- Job: carry one castor between two posts of a welded table frame on a driverless vehicle.
- Posts: steel box section, 38.1 wide and 50.8 deep, their facing sides 164.9 mm apart and their feet level.
- Datum: the outer post's facing side, and the posts' common outside face.
- Castor pad: 108 x 92 mm, its top level with the posts' feet. Its centre is 74.9 mm from the outer post and 50 mm in from the outside face.
- Two of the pad's M8 castor screws come up beneath this part, 34.9 and 114.9 mm from the outer post and 20 mm in from the outside face. They stand 1 mm above the pad.
- Load: 1530 N upwards. The wheel's contact point can lie up to 38 mm from the pad's centre in any direction.
- Indoors, dry.
- 240 a year.

The castor stands 31 mm inboard of the bar's middle, and its wheel can trail another 38 mm. The bar is therefore twisted as well as bent, which calls for a closed section.

I saw it from the posts' own S235 box section, 38.1 x 50.8 x 2 mm, standing tall. Twist is 1530 x 69 = 106 N m, about 15 MPa in the walls even if one end takes it all. Bending is 1530 x 165 / 4 = 63 N m, about 17 MPa at the holes.

Square cuts at 164.85 mm butt against the posts for welding. Two 14 mm holes through the lower wall clear the screw tips. They also vent the bar, which the end welds would otherwise seal. They are drilled in a jig, and the bar is powder coated with the frame.

The model, in CadQuery:

```python
"""Foot bar. The origin is the bar's middle, z is up, and the +x end meets the outer post. CASTOR_X, TABLE_X, INNER_X, SHORT_LEG_X and FOOT_BAR_X are measured from the table's middle."""

import cadquery as cq

TUBE = 38.1
TUBE_WIDE = 50.8
TUBE_R = 3
WALL = 2
BIG_CASTOR_HOLES = (80, 60)
CASTOR_X = 512
TABLE_X = 625
INNER_X = TABLE_X - TUBE
SHORT_LEG_X = 403
FOOT_BAR_L = INNER_X - SHORT_LEG_X - TUBE / 2
FOOT_BAR_X = INNER_X - FOOT_BAR_L / 2
BOTH = (-1, 1)


def rounded_bar(w, h, r):
    return cq.Workplane("XY").box(FOOT_BAR_L, w, h).edges("|X").fillet(r)


bar = rounded_bar(TUBE, TUBE_WIDE, TUBE_R).cut(
    rounded_bar(TUBE - 2 * WALL, TUBE_WIDE - 2 * WALL, TUBE_R - WALL)
)

# vents, and room for the castor's bolts
holes = (
    cq.Workplane("XY")
    .pushPoints([(CASTOR_X - FOOT_BAR_X + s * BIG_CASTOR_HOLES[0] / 2, 0) for s in BOTH])
    .circle(14 / 2)
    .extrude(-TUBE_WIDE)
)

result = bar.cut(holes)
```
